This block stands on the floor of a robot's palm and supports the outer end of the spindle on which the thumb swings. Heights are from the palm's floor; z runs along the spindle, from the face on which its flange sits.

- Spindle axis: at height 17. Its journal is 3.96 mm in diameter, from z = 6 to 12.
- Spindle flange with screw heads: 14 mm across, up to z = 5. It turns and must stay clear.
- Finger actuators stand across the way from z = 13 on.
- Floor: two clearance holes for M2 screws from below, in line with the spindle at z = 3.8 and 9. The screws reach 3.5 mm past the floor.
- Side load at the journal: about 90 N, in any direction.
- Made 120 times a year.

Flange and actuators leave only z = 5 to 13 between them, so the upper part is a slab from z = 6 to 12. It is 7.4 mm wide and ends 3.7 mm above the axis. A foot with both screws needs more length than that. It therefore reaches back under the flange to z = 1, where it is 7.6 mm high and stays 2.4 mm below the turning edge.

A side load of 90 N at 17 mm tips the foot with 1.5 N m. Over its half width of 3.7 mm that pulls each M2 screw with about 210 N. In the slab, 9.4 mm below the axis, the stress is about 15 MPa, so 6061 is ample.

It is machined from three directions: the outline from the side, the bore along the spindle and the tapped holes from below. The bore is reamed to 4.03 mm, which gives the journal 0.07 mm of play, a free running fit, and the tapped holes are 5.6 mm deep. The inner corner has a 2.2 mm radius for a 4 mm cutter.

The model, in build123d:

```python
"""Thumb post. Stands behind the fingers' actuators, on a foot that reaches under the spindle's flange.
y and z are the hand's: the palm's floor is at y = -12, and the face on which the flange sits is at z = 38. x counts from the spindle's axis."""

from build123d import *

BONDED = 0.03  # the bore is reamed so much over JOURNAL_D; the spindle turns in it, so no compound goes in here
PALM_BACK = -16
PALM_FLOOR = -12
SWING_Y = 5
JOURNAL_D = 4
THUMB_POST = (44, 50)
THUMB_POST_SCREWS = (41.8, 47)
DOWN = (Align.CENTER, Align.CENTER, Align.MAX)
CUT = Mode.SUBTRACT


def facing(origin, z, x=None):
    """A place whose z axis points along z."""
    return Location(Plane(origin=origin, x_dir=x, z_dir=z))


def outline(points):
    """A polygon; a third number rounds that corner."""
    with BuildSketch() as sketch:
        Polygon(*[p[:2] for p in points[::1 if sum(a[0] * b[1] - a[1] * b[0] for a, b in zip(points, points[1:] + points[:1])) > 0 else -1]], align=None)
        for x, y, radius in (p for p in points if len(p) > 2 and p[2]):
            fillet(sketch.vertices().sort_by_distance((x, y, 0))[0], radius)
    return sketch.sketch


def prism(sketch, low, high, plane=Plane.XY, mode=Mode.ADD):
    extrude(plane.offset(low) * sketch, amount=high - low, dir=plane.z_dir, mode=mode)


def drill(places, d, depth):
    """Holes that run down the z axis of each place."""
    with Locations(*places):
        Cylinder(d / 2, depth, align=DOWN, mode=CUT)


def from_back(points, y=PALM_BACK):
    return [facing((x, y, z), (0, -1, 0)) for x, z in points]


low, high = THUMB_POST
with BuildPart() as piece:
    prism(outline([(PALM_FLOOR, low - 5), (-4.4, low - 5), (-4.4, low, 2.2), (SWING_Y + 3.7, low), (SWING_Y + 3.7, high), (PALM_FLOOR, high)]), -3.7, 3.7, Plane.YZ)
    drill([Pos(0, SWING_Y, high)], JOURNAL_D + BONDED, high - low)
    drill(from_back([(0, z) for z in THUMB_POST_SCREWS], PALM_FLOOR), 2, 5.6)

result = piece.part
```
